Toy quadcopter, 94 g at its heaviest, flown indoors by children. Design what keeps its blades off walls and furniture. It clips on and comes off by hand, and should weigh only a few grams.

Datum: floor, centre of craft. The rotor axes are at (±49, ±52.4). The blades sweep 56 mm circles at z = 47.2. The propellers are pressed onto their shafts from above, after this part is on.

It rests on four shelves, one at each rotor, facing outward at 60 degrees to the x axis. Each shelf's top is at z = 35. It is 1.4 mm thick, reaches 9.3 mm from the rotor axis and spans ±46 degrees. It has two slots at ±27 degrees, from radius 6 to 8 mm and 2.3 mm wide, and a 1.6 mm hole at radius 7.5. Keep outside radius 6.2 there, where the motor's cap sits.

The whole must stay within 210 x 210 mm and below z = 70. Bumps come at up to 1 m/s. 100,000 a year, from a mould that opens straight.

I choose one ring for all four rotors, so that every bump is shared between the shelves. It is injection moulded in polypropylene, which bends without cracking. The ring is an oval of 3 x 2 mm, wider at the front and rear waists, with four lobes. It measures 196 x 207 mm and tops out near 62 mm.

Each shelf carries a foot with three ribs, 2.4 x 1.8 mm. They bow outward about 7 mm under the blades and rise about 15 mm outside their tips. Two hooks per foot go through the slots. Each hangs from a 5 mm bar between two windows, and the bar twists as the hook snaps in. A 1.4 mm peg stops the foot sliding off its hooks. To take the guard off, first pull the propellers, as its ribs lie under them; then press the hooks inward from below the shelves and lift.

The speed target sets the guard's size. At 1 m/s a craft of 94 g brings 0.094 / 2 = 47 mJ. A ring of 2 x 1.3 mm, 12 mm further in on ribs of 1.6 x 1.2 mm, leaves a gap of only 4 mm. I estimate that 1 N closes it, which absorbs only 2 mJ, so that guard would fend off no more than a slow drift. This one uses most of the 210 mm for its gap of 15 mm, and its ring and ribs are half as thick again.

That makes the sections 1.5^4 = 5 times as stiff, while ribs about 50 mm long instead of 39 are 2.1 times as soft. The 0.25 N/mm of the smaller guard becomes 0.25 x 5 / 2.1 = 0.6 N/mm, which absorbs 0.6 x 15^2 / 2 = 68 mJ. The guard weighs about 5 g, 3 g more than the smaller one, so the craft comes to 97 g and a bump brings 49 mJ. By this estimate the target is met. The hooks are still to be tried with the 7.7 N that such a bump puts on the ring.

CAD program (CadQuery, mm):

```python
"""Guard."""

from math import atan2, cos, hypot, radians, sin, sqrt, tan
import cadquery as cq

PITCH = 8
PLATE_H = 4
DRAFT = 0.5
EDGE = 0.15
LEG_PLATES = 5
RAIL_X, RAIL_Y = 3.5 * PITCH, 2 * PITCH     # first stud of each arm
ARM_ANGLE = 60
POD_REACH = 42                  # from an arm's first stud to the rotor axis
Z_LOWER = LEG_PLATES * PLATE_H
Z_FRAME = Z_LOWER + PLATE_H
ROTOR_X = RAIL_X + POD_REACH * cos(radians(ARM_ANGLE))
ROTOR_Y = RAIL_Y + POD_REACH * sin(radians(ARM_ANGLE))
SHELF_TOP = 11
SHELF_T = 1.4
LEAD_IN = 0.3
LATCH_PLAY = 0.15
LOBE_X, LOBE_Y, LOBE_R = 41, 46.5, 55.5     # the ribs stand 15 outside the blade tips, room for a bump at 1 m/s
END_WAIST_R, SIDE_WAIST_R = 19, 44
RING_HEIGHTS = (47.5, 49, 52, 55, 58, 60, 61, 61, 59.5, 56, 51.5, 46, 44)   # at even steps from a side waist to an end waist
RING_W, RING_H = 3, 2
RING_STATIONS = 36
WAIST_PAD, WAIST_BLEND = 2.6, 0.6
RIB_W, RIB_T = 2.4, 1.8
RIB_PIP_D, RIB_PIP_AT, RIB_PIP_H = 1, 0.3, 1.4             # ejector pad under each rib
RIBS = ((54, 40, 0.82), (0, 7, 1.18), (-54, 10, 1.16))      # bearing from the arm, lean at the ring, fullness of the bow; a fuller middle rib would lean back and lock in the mould
RIB_INSET = 1.7                # flat face inside the ring's inner edge, so that it leaves the mould
RIB_ROOT_R, RIB_RISE, RIB_STRAIGHT = 10.2, 7, 0.72
FOOT_Z = Z_FRAME + SHELF_TOP
FOOT_T, FOOT_IN, FOOT_OUT, FOOT_ANGLE = 1.3, 6.3, 10.8, 62
HOOK_ANGLE, HOOK_W, HOOK_T, HOOK_FACE = 27, 2, 0.85, 7.9
HOOK_BARB, HOOK_NOSE, HOOK_WINDOW = 0.55, 1.3, 1.35
HOOK_BRIDGE = 5                 # each hook hangs from a bar of this span, which twists as it snaps in
PEG_D, PEG_R = 1.4, 7.5         # keeps the foot from sliding off its hooks


def sector(inner, outer, half_angle):
    c, s = cos(radians(half_angle)), sin(radians(half_angle))
    return (
        cq.Workplane("XY")
        .moveTo(inner * c, -inner * s)
        .lineTo(outer * c, -outer * s)
        .threePointArc((outer, 0), (outer * c, outer * s))
        .lineTo(inner * c, inner * s)
        .threePointArc((inner, 0), (inner * c, -inner * s))
        .close()
    )


HOOKS = [side * HOOK_ANGLE for side in (-1, 1)]
END_WAIST_Y = LOBE_Y + sqrt((LOBE_R + END_WAIST_R) ** 2 - LOBE_X ** 2)
SIDE_WAIST_X = LOBE_X + sqrt((LOBE_R + SIDE_WAIST_R) ** 2 - LOBE_Y ** 2)


def ring_plan():
    """A quarter of the ring seen from above: side waist, lobe, end waist."""
    lobe = cq.Vector(LOBE_X, LOBE_Y, 0)
    start, end = (
        lobe + (centre - lobe).normalized() * LOBE_R
        for centre in (cq.Vector(SIDE_WAIST_X, 0, 0), cq.Vector(0, END_WAIST_Y, 0))
    )
    side = cq.Edge.makeTangentArc(cq.Vector(SIDE_WAIST_X - SIDE_WAIST_R, 0, 0), cq.Vector(0, 1, 0), start)
    round_lobe = cq.Edge.makeTangentArc(start, side.tangentAt(1), end)
    end_waist = cq.Edge.makeTangentArc(end, round_lobe.tangentAt(1), cq.Vector(0, END_WAIST_Y - END_WAIST_R, 0))
    return cq.Wire.assembleEdges([side, round_lobe, end_waist])


def ring_height(share):
    """The ring's height at that share of the quarter's length: a cubic B-spline on RING_HEIGHTS."""
    heights = (RING_HEIGHTS[1], *RING_HEIGHTS, RING_HEIGHTS[-2])
    step = share * (len(RING_HEIGHTS) - 1)
    k = min(int(step), len(RING_HEIGHTS) - 2)
    t, (a, b, c, d) = step - k, heights[k:k + 4]
    return (a + 4 * b + c + t * (3 * (c - a) + t * (3 * (a - 2 * b + c) + t * (3 * (b - c) + d - a)))) / 6


def ring_stations():
    """Upright planes along the rear right quarter of the ring and a little past both ends, x outward, each with the width that the waist pad adds."""
    plan = ring_plan()
    quarter = []
    for share in (k / RING_STATIONS for k in range(RING_STATIONS + 1)):
        at, way = plan.positionAt(share), plan.tangentAt(share)
        gap = END_WAIST_Y - END_WAIST_R + WAIST_PAD - at.y
        pad = (gap + hypot(gap, WAIST_BLEND)) / 2 if at.x < LOBE_X else 0
        quarter.append((at.x, at.y, ring_height(share), way.y, -way.x, pad))
    before = [(x, -y, z, nx, -ny, pad) for x, y, z, nx, ny, pad in quarter[3:0:-1]]
    after = [(-x, y, z, -nx, ny, pad) for x, y, z, nx, ny, pad in quarter[-2:-5:-1]]
    return [(cq.Plane((x, y, z), (nx, ny, 0), (ny, -nx, 0)), pad) for x, y, z, nx, ny, pad in before + quarter + after]


def ring_section(pad):
    """A full oval, widened outward by pad."""
    top, bottom, shoulder = (pad / 2, RING_H / 2), (pad / 2, -RING_H / 2), 2 * RING_W / 3
    inner, outer = -shoulder - pad / 6, shoulder + 7 * pad / 6
    sides = (
        (top, (inner, top[1]), (inner, bottom[1]), bottom),
        (bottom, (outer, bottom[1]), (outer, top[1]), top),
    )
    return cq.Wire.assembleEdges([cq.Edge.makeBezier([cq.Vector(x, y, 0) for x, y in side]) for side in sides])


def rib_curve(bearing, lean, fullness):
    """The upright plane of a rib through the rotor axis, and the curve of its flat inner face as radius and height."""
    angle = radians(ARM_ANGLE + bearing)
    axis, way = cq.Vector(ROTOR_X, ROTOR_Y, 0), cq.Vector(cos(angle), sin(angle), 0)
    off = cq.Vector(LOBE_X, LOBE_Y, 0) - axis
    reach = off.dot(way) + sqrt((LOBE_R - RIB_INSET) ** 2 - off.cross(way).Length ** 2)
    from_lobe = way * reach - off
    waist_turn = atan2(LOBE_Y, SIDE_WAIST_X - LOBE_X)
    along = SIDE_WAIST_R * waist_turn + LOBE_R * (waist_turn + atan2(from_lobe.y, from_lobe.x))
    low, high = FOOT_Z + FOOT_T - EDGE, ring_height(along / ring_plan().Length()) + 2 * EDGE
    drop = RIB_STRAIGHT * (high - low)
    points = [(RIB_ROOT_R, low), (RIB_ROOT_R + fullness * (reach - RIB_ROOT_R), low + RIB_RISE), (reach - tan(radians(lean)) * drop, high - drop), (reach, high)]
    return cq.Plane(axis, way, cq.Vector(way.y, -way.x, 0)), points


def hook_windows():
    """The two windows in the foot that leave a hook's bar between them."""
    spread = 2 * FOOT_T * tan(radians(4 * DRAFT))       # wider at the top
    return (
        cq.Workplane("XY", origin=(0, 0, FOOT_T))
        .pushPoints([(HOOK_FACE + HOOK_WINDOW / 2, 0), (HOOK_FACE - HOOK_T - HOOK_WINDOW / 2, 0)])
        .rect(HOOK_WINDOW + spread, HOOK_BRIDGE + spread)
        .extrude(-FOOT_T, taper=4 * DRAFT)
    )


def guard_corner():
    """The foot on the rear right pod, with its two hooks, its peg and three ribs."""
    catch = -SHELF_T - LATCH_PLAY
    hook = (
        cq.Workplane("XZ")
        .polyline([
            (HOOK_FACE - HOOK_T, 0), (HOOK_FACE - HOOK_T - EDGE, catch - HOOK_NOSE), (HOOK_FACE - EDGE, catch - HOOK_NOSE),
            (HOOK_FACE + HOOK_BARB, catch - LEAD_IN), (HOOK_FACE + HOOK_BARB, catch), (HOOK_FACE, catch), (HOOK_FACE, 0),
        ])
        .close()
        .extrude(HOOK_W / 2, both=True)
    )
    peg = (
        cq.Workplane("XY", origin=(PEG_R, 0, 0))
        .circle(PEG_D / 2)
        .extrude(-SHELF_T)
        .faces("<Z")
        .edges()
        .chamfer(LEAD_IN)
    )
    corner = sector(FOOT_IN, FOOT_OUT, FOOT_ANGLE).extrude(FOOT_T)
    for angle in HOOKS:
        corner = corner.cut(hook_windows().rotate((0, 0, 0), (0, 0, 1), angle))
    for angle in HOOKS:
        corner = corner.union(hook.rotate((0, 0, 0), (0, 0, 1), angle))
    corner = (
        corner.union(peg)
        .rotate((0, 0, 0), (0, 0, 1), ARM_ANGLE)
        .translate((ROTOR_X, ROTOR_Y, FOOT_Z))
    )
    for rib in RIBS:
        plane, points = rib_curve(*rib)
        path = cq.Edge.makeBezier([plane.toWorldCoords((r, z, 0)) for r, z in points])
        bow = (
            cq.Workplane(cq.Plane(path.positionAt(0), plane.zDir * -1, path.tangentAt(0)))
            .ellipseArc(RIB_W / 2, RIB_T, 180, 360, startAtCurrent=False)
            .close()
            .sweep(path)
        )
        at = path.positionAt(RIB_PIP_AT)
        pip = (
            cq.Workplane("XY", origin=(at.x, at.y, at.z - RIB_T / 2))
            .circle(RIB_PIP_D / 2)
            .extrude(-RIB_PIP_H)
        )
        corner = corner.union(bow).union(pip)
    return corner


def guard_quarter():
    ring = cq.Solid.makeLoft([ring_section(pad).moved(cq.Location(plane)) for plane, pad in ring_stations()])
    return (
        cq.Workplane(obj=ring)
        .intersect(cq.Workplane("XY").box(200, 200, 100, centered=False))
        .union(guard_corner())
    )


result = guard_quarter().mirror("YZ", union=True).mirror("XZ", union=True)
```
